Please design the window through which users watch the flow cell of a liquid detector without opening its front cover.

It fills an opening in a moulded cover with 2.5 mm walls. Taking x back from the cover's rear edge, y left from the middle and z up from the unit's underside: the cover's front face is at x = -11, its left flank at y = 172.5, leaning in 1 degree towards the front, and the outer edge between them has a 1.3 mm radius. The opening spans z = 39 to 95. It starts at y = -63 and continues round the left edge to x = 0; its edges widen inward by 3 degrees. The outside should run through flush.

A release tab is carried on the window's back at x = -8.5, from y = 163.2 to 167.6 and z = 50 to 90. Fingers press it with 13 N, 18.5 mm behind that face. The window is wiped, and may meet drips of water, methanol or acetonitrile. We build 1,500 a year.

The window has to be clear, turn a corner and carry a tab that is pressed by hand. It is injection moulded in smoked polycarbonate, which is tough enough for the tab. Drips of acetonitrile may craze it; that is to be tested.

The pane follows the cover's shape, 2.5 mm thick with the same 1.3 mm outer radius, so both surfaces run through. It is 0.2 mm smaller than the opening at each edge of the front face.

Behind the cover a flange 1.5 mm thick reaches about 3 mm past the opening at top, bottom and right end; there it is welded. The flange stops at y = 162.5, inside the left flank. Its strips lie below z = 41.5 and above z = 92.5, so the tab, from z = 50 to 90, gets a flat surface clear of them.

The tab loads the pane with 13 x 18.5 = 240 N mm. Over 40 mm of height and 2.5 mm of thickness that is about 6 N/mm², low for polycarbonate.

The model, in FreeCAD:

```python
"""Detector window."""

import math
import FreeCAD as App
import Part
from FreeCAD import Vector

HEIGHT = 140
WALL = 2.5
RIB = 1.5
DRAFT = 1
COVE = WALL / 2
FACE = -11
BAND_Y = 162.5
SIDE_Y = 172.5
BASE_H = 16
TOP_H = 15
PLAY = 0.3
WINDOW = ((-63, 180), (39, 95))


def belt(height):
    """The heights between which sides and front cover lie."""
    return BASE_H, height - TOP_H - PLAY


def round_upright(shape, corner, r):
    """Rounds the upright edge that runs through a corner of the section."""
    edges = [e for e in shape.Edges
             if math.hypot(e.CenterOfMass.x - corner.x, e.CenterOfMass.y - corner.y) < 0.01]
    return shape.makeFillet(r, edges)


def outline(x, u, v, grow=0):
    """A rectangle across x, larger by grow on each side."""
    (a, b), (c, d) = u, v
    a, b, c, d = a - grow, b + grow, c - grow, d + grow
    return Part.makePolygon([Vector(x, a, c), Vector(x, b, c), Vector(x, b, d), Vector(x, a, d), Vector(x, a, c)])


(y0, y1), (z0, z1) = WINDOW
low, high = belt(HEIGHT)
lean = math.tan(math.radians(DRAFT))

# front cover with its side wall, as a section drawn upwards
back = FACE + WALL
outer = Vector(FACE, SIDE_Y + FACE * lean, low)
inner = Vector(back, SIDE_Y - WALL + back * lean, low)
section = Part.makePolygon([
    Vector(FACE, -SIDE_Y, low),
    outer,
    Vector(0, SIDE_Y, low),
    Vector(0, SIDE_Y - WALL, low),
    inner,
    Vector(back, -SIDE_Y, low),
    Vector(FACE, -SIDE_Y, low),
])
cover = Part.Face(section).extrude(Vector(0, 0, high - low))
cover = round_upright(cover, outer, 1.3)
cover = round_upright(cover, inner, COVE)

# the window's edges widen towards the back
u, v = (y0 + 0.2, y1 - 0.2), (z0 + 0.2, z1 - 0.2)
opening = Part.makeLoft([outline(FACE, u, v), outline(0, u, v, -FACE * lean)], True, True)
window = cover.common(opening)

# welding flange behind the cover
flange = Part.makeBox(RIB, min(y1 + 3, BAND_Y) - (y0 - 3), z1 - z0 + 6, Vector(back, y0 - 3, z0 - 3))
flange = flange.cut(Part.makeBox(RIB, y1 - y0 - 5, z1 - z0 - 5, Vector(back, y0 + 2.5, z0 + 2.5)))

result = window.fuse(flange).removeSplitter()
Part.show(result)
```
